On the boom of a satellite's solar wing, a thin shield covers a hinge's screws and must peel off for access; this pad carries the shield's wide end. Distances run along the boom from the craft's centre. The pad sits on a 0.5 mm aluminium sheet 126 mm wide, which is cut away for hinges below 2190 mm and above 2577 mm, and a sensor starts at 2457 mm. The boom under the sheet is only 50 mm wide. The shield's wide end is 214 by 84 mm, centred at 2310 mm, and its narrow end rests on a support 5 mm high. The screw heads stand 0.25 mm above the sheet. Launch gives 9.4 g along the boom. Eight a year.

The shield must lie flat, so the pad matches the other support: 5 mm. That holds the shield 4.75 mm above the screw heads. It is a plain plate of aluminium 6061-T6, laser-cut, deburred and painted, since at eight a year nothing simpler gives two flat faces.

At 220 by 106 mm it backs the whole wide end, with an 11 mm border at the sides. The shield's edge rests on the pad there, so a finger cannot get under it, but a thin plastic blade can lie flat on the border and start the peel. It runs from 2200 to 2420 mm, 10 mm from the hinge's cut-out and 37 mm from the sensor. Corners have 3 mm radii. Its thickness also stiffens the thin sheet where this overhangs the boom.

The pad is bonded over its full face. It weighs 0.31 kg, so launch shears the bond with 0.31 × 9.4 × 9.81 = 29 N on 23,000 mm², next to nothing. The weight is the price of leaving it solid.

The model, in CadQuery:

```python
"""Large pad. The origin is the middle of its bonded face, 2310 mm from the craft's centre; x runs along the boom, and z away from the sheet."""

import cadquery as cq

PAD_T = 5
LARGE_PAD = (220, 106)

result = (
    cq.Workplane("XY")
    .rect(*LARGE_PAD)
    .extrude(PAD_T)
    .edges("|Z")
    .fillet(3)
)
```
